- Leads air out through the back of a welded vacuum chamber into a 3/8 in tube fitting.
- Back plate: stainless 304, 6 mm thick, with a 14.6 mm hole. Datum: the plate's outer face, on the hole's axis.
- Fitting: compression elbow for 9.53 mm tube. The tube must end 25 mm behind the datum; the nut and ferrule cover its last 13 mm.
- The rest of the vacuum line has a clear bore of 7.1 mm, and this piece must not narrow it.
- The joint to the plate is closed from the chamber side, so that no crack there traps vapour.
- 1 bar from outside, up to about 250 °C, water vapour and nitrogen. 300 needed a year.

The piece joins a stainless plate and must stay tight hot, so it is 304 and is welded in. All its features are round on one axis: it is turned from 18 mm bar.

A 14 mm spigot, 6 mm long, fills the plate's hole with 0.3 mm of play a side and ends flush inside, where the weld runs. An 18 mm collar, 3 mm thick, stops on the outer face. It sets the depth and holds the stub square while it is welded.

Behind the collar the stub is a 9.53 mm tube end, 25 mm from the plate's face. The nut covers 13 mm of it, which leaves 9 mm free up to the collar. The 7.1 mm bore matches the line and leaves a wall of 1.2 mm under the ferrule.

The part in build123d (millimetres):

```python
"""Port stub."""

from build123d import *

BACK_T = 6
STUB_D = 18
STUB_H = 25
STUB_SPIGOT = 14
STUB_COLLAR = 3
TUBE_D = 9.53
BORE = 7.1
SUB = Mode.SUBTRACT


def rod(d, z0, z1, mode=Mode.ADD):
    with Locations((0, 0, (z0 + z1) / 2)):
        Cylinder(d / 2, abs(z1 - z0), mode=mode)


with BuildPart() as p:
    rod(STUB_D, 0, STUB_COLLAR)
    rod(STUB_SPIGOT, -BACK_T, 0)
    rod(TUBE_D, 0, STUB_H)
    rod(BORE, -BACK_T, STUB_H, SUB)

result = p.part
```
